Two poles of a residual current device share one ring-shaped sensor, so the wall between them has a window. This part closes the window again and keeps live from neutral, with at least 7 mm of path round its edges.

Take x forward and y up from the sensor's centre; its axis is upright. The wound ring is 20 mm high, 29 mm outside and 15 mm in the bore. Through the bore pass two insulated rods, one for each pole, with 2.6 mm between them.

The wall is 2.4 mm thick and may be rebated from the neutral side. Its window spans x = -3.1 to 3.1 along the rods, from y = -17.7 up. A strap slot, x = 2.3 to 4.7, runs beside them from the ring down to y = -34.1, and may stay open below the rods. Bare straps, x = 2.5 to 4.5, come within 1.7 mm of the wall's middle on both sides, between y = -17.5 and -11.5. Above the ring the window widens to x = -3.7 to 16.7, between y = 13.9 and 17.4, for bare contact plates on both sides.

The part goes in from above, after rods and ring are joined. Conductors run at 80 A, 230 V. Make it for 100,000 a year.

The barrier must pass down a bore that is already full of rods, yet cover a wide window above it. So it is a flat, inverted L: a narrow stem for the ring and a broad head that stays on top.

The stem is 14 mm wide and fits the 15 mm bore. It reaches y = -21, 3.3 mm below the window along the rods. At the strap slot it laps the wall by only 7 - 4.7 = 2.3 mm, but the straps stand back from that edge: from strap to strap the path is 1.7 + 2.3 + 1.2 + 2.5 = 7.7 mm. The head is 27 mm wide and 10.4 mm high, and starts 0.1 mm above the winding. It laps the window's upper part by at least 3.1 mm. Round that edge the path from live to neutral is 3.1 + 1.2 + 3.1 = 7.4 mm.

A thickness of 1.2 mm fits between the rods and fills a rebate of half the wall, so the barrier lies flush on the neutral side.

It is moulded in flame-retardant, glass-filled nylon, because it lies beside copper that gets warm. The plate has no ribs, and its outline has 0.4 mm corners.

CAD program (CadQuery, mm):

```python
"""RCD barrier. It passes through the ring between the rods, and shuts the wall's window from a rebate, with a lap of 3, or 2.3 at the strap slot: live to neutral is over 7.
The sensor's centre is at X 16.5, Y -8.5. Z = 0 is the middle of the wall, and neutral lies toward -Z."""

import cadquery as cq

WALL = 1.2
DRAFT = 0.6
FLOOR_R = 0.4
BARRIER_U = (9.5, 23.5, 36.5)
BARRIER_V = (-29.5, 1.6, 12)

(rear, stem, front), (low, chin, high) = BARRIER_U, BARRIER_V

barrier_outline = (
    cq.Sketch()
    .polygon([(rear, low), (stem, low), (stem, chin), (front, chin), (front, high), (rear, high), (rear, low)])
    .vertices()
    .fillet(FLOOR_R)
)

barrier = cq.Workplane("XY").placeSketch(barrier_outline).extrude(-WALL, taper=DRAFT)

result = barrier
```
